A fuel level sender brings each of its two leads into a plastic housing through a terminal in the top wall. Distances are from the wall's outer face.

- The wall is acetal, 1.64 mm thick, with a slot 2.12 × 0.5 mm. It melts at 165 °C.
- Inside, a circuit card is already fixed. Its edge lies 5.8 mm in and its face 0.5 mm below the slot's underside. The solder pad lies 6.7 to 8.7 mm in.
- Outside, a stranded lead 1.4 mm across is soldered on before fitting. The two terminals stand 5.8 mm apart.
- The terminal enters from outside and must stay put when the lead is tugged.
- Current is 10 mA, or 125 mA in a fault.
- It works in petrol and ethanol.
- 200,000 a year are needed.

Brass strip, 0.5 mm thick, is stamped in a progressive die and tinned for soldering. The piece goes in flat, because a preformed foot would not pass the slot.

Outside, a pad 3.3 mm wide takes the lead and stops against the wall. The 2.2 mm shank grips the slot by 0.08 mm. Two teeth, each 0.15 mm proud, are forced through the slot and catch behind the wall against a tug.

The tail slides in 0.5 mm above the card. A tool then grips its root and presses the 2 mm foot down, which leaves 0.1 mm for solder. The tail is only 1 mm wide, and its foot lies about 5 mm from the wall, so little soldering heat reaches the acetal.

CAD program (CadQuery, mm):

```python
"""Terminal, placed as in the housing: x = 0 is its own middle, y points out through the wall, z up from the card.

The wall's outer face is at y = 25.32 at the slot, and the card's face at z = 4.
WALL is the wall's thickness at its rim; draft makes it 1.64 at the slot.
"""

import math

import cadquery as cq

HEIGHT = 44.5
WALL = 1.5
MID_Y = 3
TOP = MID_Y + HEIGHT / 2
CARD_Z, CARD_T = 3, 1
PAD_W, PAD_START, PAD_END, TERMINAL_T = 3.3, TOP + 0.1, 28.3, 0.5
TAIL_ROOM = 0.5  # the flat tail slides in clear of the thickest coated card
TERMINAL_Z = CARD_Z + CARD_T + TAIL_ROOM
NECK_W = 2.2
TOOTH = 0.15
TOOTH_L = 1.6
TAIL_W = 1
TAIL_END = 16.6
FOOT_L, SOLDER_GAP, TAIL_R = 2, 0.1, 2  # the tail as formed down onto its pad
TOOTH_Y = TOP - WALL - 0.1
TERMINAL_SIDE = [(TAIL_W / 2, TOOTH_Y - TOOTH_L), (NECK_W / 2 + TOOTH, TOOTH_Y), (NECK_W / 2, TOOTH_Y),
                 (NECK_W / 2, PAD_START), (PAD_W / 2, PAD_START), (PAD_W / 2, PAD_END)]

terminal = (
    cq.Workplane("XY", origin=(0, 0, TERMINAL_Z))
    .polyline(TERMINAL_SIDE + [(-x, y) for x, y in reversed(TERMINAL_SIDE)])
    .close()
    .extrude(TERMINAL_T)
)

# Tail: once the terminal is home, a tool grips its root and presses its foot down to the card
root, high = TOOTH_Y - TOOTH_L, TERMINAL_Z + TERMINAL_T / 2
low = high - TAIL_ROOM + SOLDER_GAP
bend_y, foot_y = root - 0.2, TAIL_END + FOOT_L
slope = math.atan2(high - low, bend_y - foot_y)
setback = TAIL_R * math.tan(slope / 2)  # from each corner of the run to the ends of its bend
dy, dz = setback * math.cos(slope), setback * math.sin(slope)
run = (
    cq.Workplane("YZ")
    .moveTo(root, high)
    .lineTo(bend_y + setback, high)
    .tangentArcPoint((bend_y - dy, high - dz), relative=False)
    .lineTo(foot_y + dy, low + dz)
    .tangentArcPoint((foot_y - setback, low), relative=False)
    .lineTo(TAIL_END, low)
    .wire()
)
tail = cq.Workplane("XZ", origin=(0, root, high)).rect(TAIL_W, TERMINAL_T).sweep(run)

result = terminal.union(tail)
```
